- This lever turns with a toy robot's right thigh and works a rocker that moves the other leg, the head and the arms.
- Datum: the hip axis; x outward from the robot's middle, y rearward, z up.
- A 5 mm steel pin runs along the axis.
- Left hip lever: a mirror image on the same pin, its hub ending 0.1 mm short of the robot's middle.
- Pelvis: a 10.24 mm bearing hole from x 9.6 to 12.
- Thigh: its face is at x 12.5. Behind it is a socket of 10.04 mm with two flats 8.04 mm apart, ending at x 17.4.
- Rocker: a 4 mm acetal ball at x 8, y -5, z 13. It moves about 0.5 mm inward as the rocker turns.
- Spring: 6.5 mm outside, 5.1 mm inside, centred on x 6.6, z 10, bearing at y 0.2 and pushing forward with up to 12 N.
- Motion ±12°, one to two cycles a second, no upkeep.
- A sideways push at the foot puts about 140 N on the pelvis bearing.
- Needed: 100,000 a year.

Steel pin, pelvis and ball all slide on this part without upkeep, so it is acetal, moulded in one piece. The ball is acetal too, and that pair squeaks and wears faster when dry, so the fork's slot must get a dab of silicone grease at assembly.

A 3 mm blade spans x 6.5 to 9.5 and keeps the ball's centre within its thickness throughout the swing. The fork's slot is 4.3 mm wide. The spring's 12 N at 10 mm makes 0.12 N m, or 9 N at the ball. Each prong is 3.05 mm wide and sees about 6 MPa at the slot's floor.

The spring's seat is widened inward to x 5, and a 3.2 mm square pilot, 2 mm long, keeps the coil from slipping off. Outside the blade a 10 mm journal fills the pelvis bearing, then two flats 8 mm apart key into the thigh. The end is chamfered, so that the thigh finds it.

The model, in FreeCAD:

```python
"""Right hip lever, with its origin on the hip axis at the robot's middle.
It is drawn as the left one, with x outward, and then mirrored: in the result, outward is -x."""

import math
import FreeCAD as App
import Part
from FreeCAD import Vector

RIB = 1.4
CORE_DRAFT = 0.7
PIN_DRAFT = 0.6
PLAY, GAP, FAR = 0.2, 0.1, 45
LEAD_IN = 0.4
LEG_X = 32
HIP = (5, 152)
HIP_PIN_D = 5
HUB_D = 10
HUB_FLATS = 8
HUB_END = 14.6
PELVIS_X = 12
HIP_ARM = 8
FORK_T, FORK_GAP, FORK_W, FORK_DEPTH = 3, 4.3, 10.4, 3.2
HIP_LEVER = 13
HIP_SPRING_X, HIP_SPRING_Y, HIP_SPRING_Z, HIP_SPRING_D = 6.6, FORK_W / 2, 162, 6.5
HIP_PILOT_W, HIP_PILOT_L, LEVER_PARTING = 3.2, 2, 7.1


def rod(d, start, end, draft):
    """A round boss or core pin, d across at start and widening toward end by its draft."""
    length = abs(end - start)
    return Part.makeCone(d / 2, d / 2 + length * math.tan(math.radians(draft)), length,
                         Vector(start, 0, 0), Vector(end - start, 0, 0))


def lead_in(d, mouth, way, size=LEAD_IN):
    """The chamfer at the mouth of a hole that runs on that way."""
    return Part.makeCone(d / 2 + size, d / 2 - GAP, size + GAP, Vector(mouth, 0, 0), Vector(way, 0, 0))


def waisted(d, middle, reach=FAR):
    """A hole that two core pins form from both sides, d across where they meet."""
    return rod(d, middle, middle - reach, PIN_DRAFT).fuse(rod(d, middle, middle + reach, PIN_DRAFT))


def rect(x, y0, y1, z0, z1, grow=0.0):
    """A rectangular wire across the x axis, grown all round by grow."""
    y0, y1, z0, z1 = y0 - grow, y1 + grow, z0 - grow, z1 + grow
    return Part.makePolygon([Vector(x, y0, z0), Vector(x, y1, z0), Vector(x, y1, z1), Vector(x, y0, z1), Vector(x, y0, z0)])


def prism(start, end, *sides):
    """A rectangle extruded along the x axis."""
    return Part.Face(rect(start, *sides)).extrude(Vector(end - start, 0, 0))


def flatted(d, flats, start, end, draft):
    """A round key with two flats; it narrows toward end by its draft."""
    half = flats / 2
    tip = half - abs(end - start) * math.tan(math.radians(draft))
    profile = Part.makePolygon([Vector(start, -d, -half), Vector(end, -d, -tip), Vector(end, -d, tip),
                                Vector(start, -d, half), Vector(start, -d, -half)])
    return rod(d, start, end, -draft).common(Part.Face(profile).extrude(Vector(0, 2 * d, 0)))


def fork(y, root, tip):
    """The outline of a lever from root to past its ball, and the slot that takes the ball."""
    way = math.copysign(1, tip - root)
    return (y - FORK_W / 2, y + FORK_W / 2, root, tip + way * 2.5), (y - FORK_GAP / 2,
        y + FORK_GAP / 2, tip - way * FORK_DEPTH, tip + way * 5)


def make_left_hip_lever():
    """Its hub turns in the pelvis and keys into the thigh; its fork works the rocker."""
    blade, slot = fork(-HIP[0], 0, HIP_LEVER)
    inside, outside, z = HIP_ARM - FORK_T / 2, HIP_ARM + FORK_T / 2, HIP_SPRING_Z - HIP[1]
    key, end = PELVIS_X + 0.4, LEG_X - HUB_END
    seat, r, w = HIP_SPRING_Y - HIP[0], HIP_SPRING_D / 2, HIP_PILOT_W / 2

    lever = prism(inside, outside, *blade).multiFuse([
        Part.makeCylinder(HUB_D / 2 + 1.2, FORK_T, Vector(inside, 0, 0), Vector(1, 0, 0)),
        prism(HIP_SPRING_X - w, inside, seat - RIB, seat, z - r, z + r),  # widens the spring's seat
        prism(HIP_SPRING_X - w, HIP_SPRING_X + w, seat, seat + HIP_PILOT_L, z - w, z + w),  # centres the spring
    ]).removeSplitter()

    lever = lever.cut(prism(0, FAR, *slot))
    lever = lever.cut(Part.makeLoft([rect(inside, *slot, grow=LEAD_IN), rect(inside + LEAD_IN, *slot)], True, True))

    lever = lever.multiFuse([
        rod(HIP_PIN_D + 3, GAP, inside, CORE_DRAFT),
        rod(HUB_D, key, outside, PIN_DRAFT),
        flatted(HUB_D - 0.02, HUB_FLATS - 0.02, key, end, PIN_DRAFT),
    ]).removeSplitter()
    lever = lever.makeChamfer(LEAD_IN, [e for e in lever.Edges if e.BoundBox.XMin > end - 0.01])

    lever = lever.cut(waisted(HIP_PIN_D + GAP, LEVER_PARTING))
    lever = lever.cut(lead_in(HIP_PIN_D + PLAY, GAP, 1))
    return lever.removeSplitter()


piece = make_left_hip_lever()

result = piece.mirror(Vector(0, 0, 0), Vector(1, 0, 0))
Part.show(result)
```
